A singing figure's head nods while its chin stays still, and the chin is also what carries the head. Take the nod axis, a 3 mm pin running left to right, as datum. The head's two cheeks turn on that pin with 14 mm between them. Its flat underside passes 5.7 mm from the axis and swings from 16.5 degrees back to 21 forward. The chin stands on an upright 3 mm neck pin, 5 mm behind the axis, whose tip ends 2 mm above it. Behind, a moving rod comes within 8.7 mm.

If a child holds the head, some 13 N can go through the nod pin. Yearly quantity is 3,000.

Since the head's underside circles the nod axis at 5.7 mm, the front of the chin is a 5 mm radius about the same axis, leaving 0.7 mm at every angle.

The neck pin needs wood behind that round, so a tail runs back 8 mm, 0.7 short of the moving rod. Its top corner is 3 mm above the axis. With the head fully back, that corner reaches 8 sin 16.5° + 3 cos 16.5° = 5.2 mm toward the underside, so it clears by 0.5.

The width is 13.4 mm, giving 0.3 mm to each cheek. Both pins are glued, in 3.1 mm holes. The neck's hole is 7 mm deep from the underside and passes 1.9 mm behind the nod pin's hole. With so little wood between them I choose beech. The profile is constant across the width, so it is routed from board, then drilled in a jig.

CAD program (CadQuery, mm):

```python
"""Chin."""

from math import asin, atan2, cos, hypot, pi, sin
import cadquery as cq

BOARD = 8
PIN_GLUE = 3.1
PLAY = 0.3  # between faces that turn on each other
LEAD = 0.3  # lead-in on pins and holes
CROSS_PIN = 21
WALL_H = 72
DECK_Z = BOARD + WALL_H
DECK_TOP = DECK_Z + BOARD
SUPPORT_H = 39
SEAT_Z = DECK_TOP + SUPPORT_H
SEAT_TOP = SEAT_Z + BOARD
PELVIS_H = 16.5
TORSO_H = 40
TORSO_Z = SEAT_TOP + PELVIS_H
NECK_IN_TORSO = 7.5
NOD_Z, NECK_BEHIND = 203, 5
FACE_W = 14
CHIN_R, CHIN_TAIL, CHIN_TAIL_UP = 5, 8, 3  # the tail takes the neck
CHIN_W = FACE_W - 2 * PLAY
NECK_IN_CHIN = CROSS_PIN - NECK_IN_TORSO - (NOD_Z - CHIN_R - TORSO_Z - TORSO_H)


def socket(body, face, points, d=PIN_GLUE, depth=None):
    """Holes with a lead-in, drilled one way from points on a flat face; through, if they have no depth."""
    return body.copyWorkplane(face).pushPoints(points).cskHole(d, d + 2 * LEAD, 90, depth)


corner = (CHIN_TAIL, CHIN_TAIL_UP)
touch = atan2(CHIN_TAIL_UP, CHIN_TAIL) + pi / 2 - asin(CHIN_R / hypot(*corner))

chin = (
    cq.Workplane("YZ")
    .moveTo(0, -CHIN_R)
    .lineTo(CHIN_TAIL, -CHIN_R)
    .lineTo(*corner)
    .lineTo(CHIN_R * cos(touch), CHIN_R * sin(touch))
    .threePointArc((-CHIN_R, 0), (0, -CHIN_R))
    .close()
    .extrude(CHIN_W / 2, both=True)
)
chin = socket(chin, cq.Workplane("YZ", origin=(CHIN_W / 2, 0, 0)), [(0, 0)])
chin = socket(chin, cq.Workplane("YX", origin=(0, 0, -CHIN_R)), [(NECK_BEHIND, 0)], depth=NECK_IN_CHIN)

result = chin
```
